A welding robot keeps its encoder counts with a lithium cell on a small circuit board. The board sits behind the connector plate at the robot's foot. A fitter must be able to change the cell from outside, with the supply on.

Datum: centre of the window in the connector plate, x across, y up.

- The window is 79 × 55 mm, in a 5 mm plate with M4 threads at (±45, ±20).
- The board is 76 × 52 mm. It hangs behind this part on four press-in standoffs, 12 mm long, for 4.2 mm holes at (±34, ±22).
- Neighbouring connectors and screws leave 106 × 78 mm free.
- The part carries only the board, and keeps out spatter and grinding dust.
- 1,000 a year.

The part has to close a window and carry a light board, so a flat plate does both. I cut it by laser from 2.5 mm DC01 sheet, tumble the edges, press in the standoffs and powder coat it with their threads plugged. Coated first, the 4.2 mm holes would close by some 0.15 mm and no longer take the standoffs. No bends or tools are needed.

At 100 × 72 mm it overlaps the window by 10.5 mm at the sides and 8.5 mm above and below, inside the free space. The overlap at the sides takes four 4.5 mm holes for the M4 screws, with 2.75 mm of metal left to the edge.

The four 4.2 mm holes take the standoffs directly. Board and hatch therefore come out as one piece, and the cell can be changed in the hand. The corners have a 5 mm radius.

The model, in CadQuery:

```python
"""Battery hatch."""

import cadquery as cq

BOARD_PITCH = (68, 44)
HATCH_T, HATCH, HATCH_R = 2.5, (100, 72), 5
HATCH_BOLTS = (90, 40)
STANDOFF_D = 4.2
METRIC = {4: 4.5}

result = (
    cq.Workplane("XY")
    .box(*HATCH, HATCH_T, centered=(True, True, False))
    .edges("|Z")
    .fillet(HATCH_R)
    .cut(cq.Workplane("XY").rarray(*HATCH_BOLTS, 2, 2).circle(METRIC[4] / 2).extrude(HATCH_T))
    .cut(cq.Workplane("XY").rarray(*BOARD_PITCH, 2, 2).circle(STANDOFF_D / 2).extrude(HATCH_T))
)
```
